Inside a servo motor the winding's leads must get past the holding brake to a socket behind it. This part guides and protects them. Datum is the stator stack's rear face.
- Leads: three of 2 mm at 530 V, two of 1.2 mm.
- Brake 75 across, from 28 to 56; its first 4 turn.
- Socket 5.6 x 22, centred 41.4 from the axis, starting at 53. Its stub, 3.2 x 19.6 and 4 long, points forward. Its rear part sits in a window in the rear shield, from 56 to 61, with 0.4 of play all round.
- The body's inside is 93 across there.
- Fixing place: a gap between a coil's flat outer face, 43.5 from the axis, and the insulator's round wall, radius 45.7, with its floor at 3. The coil ends at 9.
- Class 155, resin baked.
- 10,000 a year.

It stands in the winding's heat beside a turning brake, so PPS-GF40, injection moulded in one piece.

The body is a flat tube as wide as the socket, 29 long, from 24 to 53. With 1.1 walls its bore narrows to 3.4 x 19.8 at the far end, where the socket's stub is glued in with 0.1 of play all round. Walls of 1.2 would make the bore exactly the stub's size: the scatter of two mouldings could keep the stub out, and glue would have no room. The five leads lie side by side, so the tube stays thin and clears the brake by over 0.8. It flares by 0.6° toward its mouth, which lets the mould open and makes threading the leads easier.

A leg 19 wide and 21 long runs forward from the outer wall into the gap between coil and insulator, down to the floor, and is bonded there. Its inner face stands 0.1 off the coil's end; flush with the coil, it would reach 0.06 into the path of the bore's core at the mouth. The leads enter through the open space between the coil ends and the mouth, where they can come round from any coil.

The part in build123d (millimetres):

```python
"""Lead duct. Takes the phase and sensor leads past the brake to their socket. Its leg is bonded in between a coil and the insulator's wall, and the shield's window holds the socket at its far end."""

import math
from build123d import *

SHEET, SHEETS, STACK_Z = 0.5, 180, 48
STACK_L = SHEET * SHEETS
STACK_END = STACK_Z + STACK_L
YOKE_X = 44
LINER_T = 0.25
INSULATOR_T = 3
COIL_END = 6
COIL_OUT = YOKE_X - 2 * LINER_T
COIL_TOP, WALL_R = STACK_END + INSULATOR_T + COIL_END, YOKE_X + 1.7
DUCT_R, DUCT_Z, DUCT_L, DUCT_WALL, DUCT_DRAFT, DUCT_LEG_W = 41.4, 162, 29, 1.1, 0.6, 19  # the wall leaves the socket's stub 0.1 of play all round
LEG_PLAY = 0.1  # off the coil; it keeps the leg out of the way of the bore's core
SOCKET_T = 5.6
SOCKET_CORNER = 1.8
STATOR_SOCKET_W = 22


def tan(degrees):
    return math.tan(math.radians(degrees))


def socket_outline(width, grow=0.0):
    with BuildSketch() as socket:
        RectangleRounded(SOCKET_T + 2 * grow, width + 2 * grow, SOCKET_CORNER + grow)
    return socket.sketch


def duct_taper(inset):
    """The duct's outside, or with inset its bore; the origin lies at the middle of its mouth."""
    with BuildPart() as taper:
        loft([socket_outline(STATOR_SOCKET_W, DUCT_L * tan(DUCT_DRAFT) - inset), Plane.XY.offset(DUCT_L) * socket_outline(STATOR_SOCKET_W, -inset)], ruled=True)
    return taper.part


grow = (DUCT_Z - COIL_TOP) * tan(DUCT_DRAFT)
with BuildPart() as duct:
    add(duct_taper(0))
    add(duct_taper(DUCT_WALL), mode=Mode.SUBTRACT)
    with BuildSketch():
        with Locations(Pos(-DUCT_R, 0) * Rot(0, 0, 180)):
            Circle(WALL_R + grow)
        with Locations((COIL_OUT + LEG_PLAY - DUCT_R - grow, 0)):
            Rectangle(SOCKET_T, DUCT_LEG_W, align=(Align.MIN, Align.CENTER), mode=Mode.INTERSECT)
    extrude(amount=COIL_TOP - COIL_END - DUCT_Z, taper=DUCT_DRAFT)

result = duct.part
```
